Coolant must not get in under the cable receptacle of a machine-tool encoder. Please design the seal between its metal flange and the plastic cover.

Work from the receptacle's axis, in mm. The flange is 38.1 square. Below it the cover has a recess 38.9 square with 3.7 corner radii. Four round metal stops, 4.8 across, stand on a 29.4 square and hold the flange 1.5 above the recess's floor. The receptacle's tail, 29 across, passes through the middle. The cover's opening there is 33.6 square, with bosses filling its corners.

The joint is still, sees oily coolant spray from 0 to 60 °C, and is opened whenever a receptacle is replaced. M2.5 screws pull the flange down, so the seal must not need much force. We use 10,000 a year.

The joint is flat and static and meets oily coolant, so a nitrile sheet of 50 Shore A will do, cut in one stroke on a steel-rule die.

The stops fix the gap at 1.5, which leaves thickness as the real choice. A 2 mm sheet is squeezed by 0.5, or 25 %. That leaves something to spare for a thin sheet or a sunken plastic face, and the soft grade keeps the screws' work light.

The outline is 38.5 square with 3.5 corners, 0.2 a side inside the recess. The bore is 29.5, which clears the tail by 0.25 a side and reaches well past the edge of the opening, so rubber covers the whole sealing land. The four 5 mm holes clear the stops by 0.1 a side, which also locates the gasket while the receptacle goes on. The strip outside each hole is still 2 mm wide.

The part in build123d (millimetres):

```python
"""Receptacle gasket."""

from build123d import *

PLATE_PITCH = 29.4
GASKET, GASKET_R = 38.5, 3.5
GASKET_T = 2  # 50 Shore A, squeezed by 0.5: the thinnest sheet on a sunken face still presses
GASKET_BORE, GASKET_HOLE = 29.5, 5

with BuildPart() as gasket:
    with BuildSketch():
        RectangleRounded(GASKET, GASKET, GASKET_R)
        Circle(GASKET_BORE / 2, mode=Mode.SUBTRACT)
        with GridLocations(PLATE_PITCH, PLATE_PITCH, 2, 2):
            Circle(GASKET_HOLE / 2, mode=Mode.SUBTRACT)
    extrude(amount=GASKET_T)

result = gasket.part
```
